In a levelling foot this block lies on a base plate, and a greased wedge climbs it to raise 12 kN; 150 are needed a year. From the leg's axis on the base plate's top, with y to the rear, the wedge is 140 mm wide and 76 long and runs 19 mm either way; its 15° underside falls to the rear and crosses the axis 17.7 mm up. The foot's upper half moves 5.1 mm up and down: its front wall, y -85 to -57, comes down to 33.9 mm, and from it hang two 12 mm shoulder screws at (±38, -71), with heads 18 mm across and 9 high whose upper faces are 15 mm up in mid-travel and must hold the block when the foot is lifted, while M10 screws come up through the base plate at (±58, -45) and two M6 screws enter the front at x ±55, 7 mm up.

The block is a sliding face, a guide and a hook in one. Cast iron slides well under grease, and it is milled from bar because 150 a year don't repay a pattern.

It is 150 mm wide, 5 more than the wedge on each side. The front is flat and 33 mm high, 0.9 mm under the wall at its lowest. From y -57 the 15° slope runs 102 mm back. With the wedge fully back, 64 mm of it still bears: 12 kN on 140 x 64 mm is 1.3 MPa.

Two 12.1 mm bores slide on the shoulder screws and take the wedge's thrust, about 12 x tan 22° = 4.8 kN. Below them, pockets 19 mm across and 20.5 deep hold the heads: 9 mm of head, 10.2 of travel and 1.3 to spare. The 12.5 mm of iron above hangs on the heads when the foot is lifted. The M10 threads are 18 mm deep and stay below the slope.

The model, in OpenSCAD:

```openscad
// Ramp. It slides on the guide screws, and hangs on their heads when the stand is lifted.

$fn = 96;

BLIND_THREAD = 14;
SHOE_T = 15;
LIP_SCREW_X = 55;
LIP_SCREW_Z = 22;
FOOT_W = 150;
FOOT_L = 170;
FOOT_WALL = 28;
RAMP_H = 33;
RAMP_RUN = 102;
SLOPE = 15;
RAMP_THREAD = 18;
GUIDE_D = 12;
GUIDE_X = 38;
GUIDE_PLAY = 0.1;
GUIDE_BORE_D = 19;
GUIDE_BORE_DEEP = 20.5;
WALL_Y = (FOOT_L - FOOT_WALL) / 2;
RISE = tan(SLOPE);
GUIDES = [for (x = [-GUIDE_X, GUIDE_X]) [x, -WALL_Y]];
SHOE_SCREWS = [for (x = [-58, 58]) [x, -45]];
SIDES = [-1, 1];
eps = 0.01;

front = -FOOT_L / 2;
crest = FOOT_WALL - FOOT_L / 2;

module body() {
    rotate([90, 0, 90])
        linear_extrude(FOOT_W, center = true)
            polygon([
                [front, 0],
                [crest + RAMP_RUN, 0],
                [crest + RAMP_RUN, RAMP_H - RAMP_RUN * RISE],
                [crest, RAMP_H],
                [front, RAMP_H]
            ]);
}

module guide_hole() {
    translate([0, 0, -eps]) {
        cylinder(d = GUIDE_D + GUIDE_PLAY, h = RAMP_H + 2 * eps);
        cylinder(d = GUIDE_BORE_D, h = GUIDE_BORE_DEEP + eps);
    }
}

module blind_hole(d, depth) {
    translate([0, 0, -eps])
        cylinder(d = d, h = depth + eps);
}

module ramp() {
    difference() {
        body();
        for (p = GUIDES)
            translate(p) guide_hole();
        for (p = SHOE_SCREWS)
            translate(p) blind_hole(10, RAMP_THREAD);
        for (i = SIDES)
            translate([i * LIP_SCREW_X, front, LIP_SCREW_Z - SHOE_T])
                rotate([-90, 0, 0])
                    blind_hole(6, BLIND_THREAD);
    }
}

ramp();
```
